On the side of a palletizing robot's wrist a reducer's rear boss, 160 mm in diameter and 20 mm long, stands out from a flange of 190 mm, and it needs a closure that keeps grease in and splashes out. Measured from the flange's face and centre, the boss carries an O-ring 8 mm behind the face, and twelve M6 screws on a 175 mm circle, the first at 15°, must clamp closure and reducer together onto the wrist, which passes on 1,029 N m at the peak. An M8 grease nipple has to feed the room behind the reducer; without the nipple it may stand out 40 mm at most, and the yearly need is 400.

The O-ring needs a round, smooth bore, so I turn the cover from a slug of 6061-T6. The recess is 160 mm wide and 21 mm deep, which leaves 1 mm behind the boss, and then narrows toward a roof 7 mm thick.

Outside it is 190 mm across, flush with the reducer's flange, and 33 mm high. The edge slopes in to 152 mm at the top, so there is no sharp corner on a moving wrist.

Screws through the full height would be needlessly long. Their 11 mm counterbores go 21 mm down and leave 12 mm under the heads, thick enough to spread the clamping force over the flange. On the 175 mm circle each counterbore keeps 2 mm of wall toward the recess, and as much toward the rim up to where the slope begins.

The nipple's thread sits 40 mm off centre and uses the roof's whole 7 mm.

The model, in build123d:

```python
"""Wrist cover."""

import math
from dataclasses import dataclass
from build123d import *

GREASE_PORT = 8
PITCH = {3: 0.5, 4: 0.7, 5: 0.8, 6: 1, 8: 1.25, 10: 1.5, 12: 1.75, 16: 2, 20: 2.5}
TAP_DRILL = {3: 2.5, 4: 3.3, 5: 4.2, 6: 5, 8: 6.8, 10: 8.5, 12: 10.2, 16: 14, 20: 17.5}
CLEAR = {3: 3.4, 4: 4.5, 5: 5.5, 6: 6.6, 8: 9, 10: 11, 12: 13.5, 16: 17.5, 20: 22}
ADD, CUT = Mode.ADD, Mode.SUBTRACT


def way(axis):
    return Vector(*[int(axis[0] + "1") * (axis[1] == k) for k in "XYZ"])


def point(axis, level, spot=(0, 0)):
    """The point at that level along the axis; a spot holds the two other coordinates, in the order x, y, z."""
    k = "XYZ".index(axis[-1])
    return Vector(*spot[:k], level, *spot[k:])


def on(axis, level, spot=(0, 0), turn=0):
    """A place whose z points along the axis."""
    return Plane(point(axis, level, spot), (0, 1, 0) if axis[1] == "X" else (1, 0, 0), way(axis)).location * Rot(0, 0, turn)


def polar(r, angle, centre=(0, 0)):
    return centre[0] + r * math.cos(math.radians(angle)), centre[1] + r * math.sin(math.radians(angle))


def ring(d, angles, centre=(0, 0), start=0):
    """Spots on a bolt circle: a count, evenly spaced, or a list of angles."""
    angles = [360 * k / angles for k in range(angles)] if isinstance(angles, int) else angles
    return tuple(polar(d / 2, start + a, centre) for a in angles)


def outline(corners):
    """A sketch through corners (u, v) or (u, v, radius)."""
    ends, edges = [], []
    for k, c in enumerate(corners):
        a, p, b = (Vector(*q[:2]) for q in (corners[k - 1], c, corners[(k + 1) % len(corners)]))
        if len(c) < 3 or not c[2]:
            ends.append((p, p))
            continue
        back, ahead = (a - p).normalized(), (b - p).normalized()
        half = math.acos(back.dot(ahead)) / 2
        ends.append((p + back * (c[2] / math.tan(half)), p + ahead * (c[2] / math.tan(half))))
        edges.append(Edge.make_three_point_arc(ends[-1][0], p + (back + ahead).normalized() * (c[2] / math.sin(half) - c[2]), ends[-1][1]))
    edges += [Edge.make_line(a[1], b[0]) for a, b in zip(ends, ends[1:] + ends[:1]) if (a[1] - b[0]).length > 1e-6]
    return Face(Wire.combine(edges, 1e-5)[0])


def spin(profile, axis="Z", spot=(0, 0), mode=ADD):
    """Revolves a half section of corners (radius, level)."""
    plane = {"X": Plane.YX, "Y": Plane.XY, "Z": Plane.XZ}[axis[-1]]
    return revolve(Pos(point(axis, 0, spot)) * (plane * outline(profile)), Axis(point(axis, 0, spot), point(axis, 1)), mode=mode)


def plug(profile, place):
    return Solid.revolve(Plane.XZ * outline(profile), 360, Axis.Z).moved(place)


@dataclass(frozen=True)
class Holes:
    """Drilled holes in the face that looks along axis. thread: tapped so deep; sink: a counterbore's diameter and depth; over: metal that stands above the face."""
    axis: str
    level: float
    spots: tuple
    d: float
    depth: float
    thread: float = 0
    through: bool = False
    sink: tuple = None
    ream: bool = False
    over: float = 0

    def solids(self):
        r = (TAP_DRILL[self.d] if self.thread else self.d) / 2
        steps = [(0, self.over), (self.sink[0] / 2, self.over), (self.sink[0] / 2, -self.sink[1]), (self.d / 2, -self.sink[1])] if self.sink else [(0, self.over), (self.d / 2, self.over)]
        if 0 < self.thread < self.depth:
            steps += [(self.d / 2, -self.thread), (r, -self.thread)]
        r = self.d / 2 if self.thread >= self.depth else r
        steps += [(r, -self.depth), (0, -self.depth - (0 if self.through else r * math.tan(math.radians(20))))]
        return [plug(steps, on(self.axis, self.level, s)) for s in self.spots]

    def threads(self, pitch=None):
        return [{"male": False, "d": self.d, "pitch": pitch or PITCH[self.d], "from": list(point(self.axis, self.level, s)), "to": list(point(self.axis, self.level, s) - way(self.axis) * self.thread)} for s in self.spots]


def tapped(axis, level, spots, size, thread, through=0, **more):
    return Holes(axis, level, tuple(spots), size, through or thread + 3 * PITCH[size], thread, bool(through), **more)


def clear(axis, level, spots, size, depth, **more):
    return Holes(axis, level, tuple(spots), CLEAR[size], depth, through=True, **more)


def machine(*features):
    for feature in features:
        add(feature.solids(), mode=CUT, clean=False)


@dataclass(frozen=True)
class Reducer:
    """A two-stage cycloidal reducer with its own angular contact bearings and output seal. The case's mounting face is z = 0; the flange and the output lie toward +z."""
    name: str
    ratio: float
    d: float
    flange: float
    pilot: float
    back: float
    carrier: float
    front: float
    bore: float
    case_holes: Holes
    out_holes: Holes
    kg: float
    dowel: tuple
    nose: tuple = None


B_BOLT_D = 175
B_OUT_D = 122
B_OUT_ANGLES = [s * a for a in (15, 70, 97, 124) for s in (1, -1)]
B_DOWEL = (-B_OUT_D / 2, 0)
B_GEAR = Reducer("cycloidal reducer 412 Nm, 105:1, with input shaft", 105, 190, 12, 160, 20, 140, 34, 22, clear("+Z", 12, ring(B_BOLT_D, 12, start=15), 6, 12), tapped("+Z", 34, ring(B_OUT_D, B_OUT_ANGLES), 8, 17), 9.3, (B_DOWEL, 6), (160, 20))
RING_R = 95
RING_OUT = -80
B_COVER_Y, B_COVER_OUT = RING_OUT - B_GEAR.flange, -125


def turned(profile, *features):
    with BuildPart() as piece:
        spin(profile)
        machine(*features)
    return piece.part


B_COVER_H, B_COVER_RIM = B_COVER_Y - B_COVER_OUT, 12
B_COVER_PROFILE = [(0, B_COVER_H), (76, B_COVER_H), (RING_R, B_COVER_H - 17), (RING_R, 0.5), (RING_R - 0.5, 0), (B_GEAR.pilot / 2 + 0.5, 0), (B_GEAR.pilot / 2, 0.5), (B_GEAR.pilot / 2, B_GEAR.back + 1), (B_GEAR.pilot / 2 - 10, B_COVER_H - 7), (0, B_COVER_H - 7)]
B_INLET = tapped("+Z", B_COVER_H, [(0, -40)], GREASE_PORT, 7, through=7)
B_COVER_HOLES = [clear("+Z", B_COVER_H, B_GEAR.case_holes.spots, 6, B_COVER_H, sink=(11, B_COVER_H - B_COVER_RIM)), B_INLET]

result = turned(B_COVER_PROFILE, *B_COVER_HOLES)
```
